- Carries a pile sensor out from the head of a refuse grab; two per grab, 120 a year.
- Datum: the arm's inner end, along its underside.
- Foot: a steel plate that slopes 12° down lies under the first 128 mm and stays on for good. Its toe is 60 mm wide. A 26 mm hole in it, at 55 mm, lets a lead up.
- Sensor cup: 100 mm across, beneath the arm, with its centre at 1,355 mm. The lead drops into it from above.
- Outer end: a steel plate 4 mm thick is welded over it for good. A grommet in its middle lets the sensor's setting lead out on one arm.
- The 6 mm lead enters from below at 55 mm on one arm and at 620 mm on the other, through grommets for 16 mm holes.
- Load: 500 N at the outer end in any direction.
- Falling refuse, wet dust.

The lead needs cover from falling refuse, so the arm is hollow and the lead runs inside. Square tube gives the foot and the cup a flat face to weld to. I take 50 × 50 × 4 mm in S235, which leaves 5 mm of the foot's toe on each side for a fillet weld.

500 N at the end acts 1,322 mm beyond the foot: 661 N m over about 9,500 mm³ is 70 MPa with the load square to a wall. Across the corners the tube has only about 7,400 mm³, which makes 89 MPa, so plain mild steel is enough.

The tube is sawn to 1,450 mm, which takes it 45 mm past the cup. All holes are in the lower wall only, so the top stays closed against water. The inner end is the higher one: left open, it lets in water and wet dust, which run down the 12° slope to the hole over the sensor. So I close it with a push-in plastic plug for 50 × 50 × 4 mm tube, bedded in sealant and at most 30 mm deep to stay clear of the lead hole at 55 mm. It goes in after welding and painting, and the foot's weld keeps off that end, so that the plug's head sits flat. The two lead holes are 16 mm, and a 24 mm hole opens into the cup. Both arms get both lead holes: one part then serves either side, and the hole that isn't used faces down, where it does no harm.

The part in FreeCAD (millimetres):

```python
"""Arm."""

import FreeCAD as App
import Part
from FreeCAD import Vector

ARM_L = 1450
ARM_W = 50
ARM_T = 4
ARM_HOLES = (55, 620)  # the plug in the inner end, at most 30 deep, stops short of the first
LEAD_HOLE = 16
CUP_X = ARM_L - 95
CUP_HOLE = 24


def rounded_bar(width, radius):
    bar = Part.makeBox(ARM_L, width, width, Vector(0, -width / 2, (ARM_W - width) / 2))
    edges = [e for e in bar.Edges if abs(e.Length - ARM_L) < 1e-6]
    return bar.makeFillet(radius, edges)


arm = rounded_bar(ARM_W, 2 * ARM_T).cut(rounded_bar(ARM_W - 2 * ARM_T, ARM_T))
for x in ARM_HOLES:
    arm = arm.cut(Part.makeCylinder(LEAD_HOLE / 2, 3 * ARM_T, Vector(x, 0, -1.5 * ARM_T)))
arm = arm.cut(Part.makeCylinder(CUP_HOLE / 2, 3 * ARM_T, Vector(CUP_X, 0, -1.5 * ARM_T)))

result = arm
Part.show(result)
```
